A contact blade brings 80 A from the sprung jaws of a fuse base to a fusible strip inside a ceramic body. 600,000 are needed a year.

- Jaws: the blade is 15 mm wide and 6 ±0.2 mm thick, and enters edgewise, rear edge first.
- Body: the inner end rests in a round seat, 22.2 mm in diameter and 1.55 mm deep, across a cavity 18 mm wide and 32.5 mm long. It must first pass through that cavity, then lock by a quarter turn.
- From seat floor to blade tip: 19.2 mm.
- End plate: 2 mm thick, 0.4 mm above the body's end, with a slot 15.2 × 6.2 mm narrowing at the rear. The plate must hold the blade firmly and make electrical contact.
- Strip: a 10 × 5 mm tab is joined to the inner face.
- Handle: 125 N edgewise, through the plate.

Copper carries the current easily: the section of about 80 mm² sees 1 A/mm². It is also ductile enough to be extruded cold from a slug and have its butt upset into a foot, which is then trimmed. Silver plating keeps the contact faces good.

The foot is a 22 mm disc with flats 17 mm apart. The flats pass the 18 mm cavity with 0.5 mm each side; turned, the disc overlaps each wall by 2 mm. At 2 mm thick it fills seat and gap, 1.95 mm together, with 0.05 mm over, so that the foot is the plate's stop.

Above the foot, a root 15.3 mm over its rounded ends bites into the 15.2 mm slot. A lead-in 0.4 mm high at 20° starts the press. The rear edge tapers over 3.5 mm and ends rounded, so that it parts the jaws.

The model, in FreeCAD:

```python
"""Blade. The end plate is pressed onto the root: it holds the foot on its seat in the body, and closes the circuit of the wire that shows a blown fuse.

z = 0 is the foot's top, 2 mm above the seat floor; the rear edge is at +X."""

import math

import FreeCAD as App
import Part
from FreeCAD import Vector

LENGTH = 78.5
BLADE_W, BLADE_T, BLADE_R = 15, 6, 2.3
NOSE_L, NOSE_T, NOSE_R, NOSE_BLEND = 3.5, 3.4, 1.8, 6  # the rear edge tapers to part the base's jaws
LUG_GAP = 44  # between the fuse's two end plates, whose lugs the handle grips; the standard allows 43.5 to 46.5
PLATE_T = 2
FIT, BLADE_PLAY = 0.1, 0.2  # interference of the press fits; play of a blade in its slot
FOOT_D, FOOT_FLATS, FOOT_T = 22, 17, 2  # passes the cavity flats first, and a quarter turn lays it on its seat
NIP = 0.05  # the foot's top over seat and gap, so that the plate bears on it
ROOT_W = BLADE_W + BLADE_PLAY + FIT  # +-0.03, over two crowns that bite into the ends of the plate's slot (+0/-0.06)
ROOT_T, ROOT_LEAD, ROOT_TAPER = 4, 0.4, 20
MID = LENGTH / 2
PLATE_IN = MID + LUG_GAP / 2
BLADE_Z = PLATE_IN + NIP
BLADE_L = LENGTH - BLADE_Z


def mirrored(half):
    return half + [(x, -y, r) for x, y, r in reversed(half)]


def blade_outline(play=0):
    """Section of a blade, or with play of its slot."""
    w, t = (BLADE_W + play) / 2, (BLADE_T + play) / 2
    return mirrored([(w, (NOSE_T + play) / 2, NOSE_R), (w - NOSE_L, t, NOSE_BLEND), (-w, t, BLADE_R)])


def rounded(corners):
    points = [Vector(x, y, 0) for x, y, _ in corners]
    arcs = []
    for i, (_, _, r) in enumerate(corners):
        p = points[i]
        a = (points[i - 1] - p).normalize()
        b = (points[(i + 1) % len(points)] - p).normalize()
        half = a.getAngle(b) / 2
        reach = r / math.tan(half)
        middle = p + (a + b).normalize() * (r / math.sin(half) - r)
        arcs.append((p + a * reach, middle, p + b * reach))
    edges = []
    for i, (start, middle, end) in enumerate(arcs):
        edges.append(Part.LineSegment(arcs[i - 1][2], start).toShape())
        edges.append(Part.Arc(start, middle, end).toShape())
    return Part.Face(Part.Wire(edges))


# half the root's section, swept along one side and around one end
Z = Vector(0, 0, 1)
root_x, root_r = (ROOT_W - ROOT_T) / 2, ROOT_T / 2
lead_r = root_r - ROOT_LEAD * math.tan(math.radians(ROOT_TAPER))
lead_z = PLATE_T + ROOT_LEAD
section = Part.Face(Part.makePolygon([
    Vector(root_x, 0, 0),
    Vector(root_x, -root_r, 0),
    Vector(root_x, -root_r, PLATE_T),
    Vector(root_x, -lead_r, lead_z),
    Vector(root_x, 0, lead_z),
    Vector(root_x, 0, 0),
]))
side = section.extrude(Vector(-2 * root_x, 0, 0))
end = section.revolve(Vector(root_x, 0, 0), Z, 180)
root = [side, end, side.rotated(Vector(), Z, 180), end.rotated(Vector(), Z, 180)]

foot = Part.makeCylinder(FOOT_D / 2, FOOT_T, Vector(0, 0, -FOOT_T))
foot = foot.common(Part.makeBox(FOOT_FLATS, 2 * FOOT_D, FOOT_T, Vector(-FOOT_FLATS / 2, -FOOT_D, -FOOT_T)))

blade = rounded(blade_outline()).extrude(Vector(0, 0, BLADE_L))

result = blade.multiFuse(root + [foot]).removeSplitter()
Part.show(result)
```
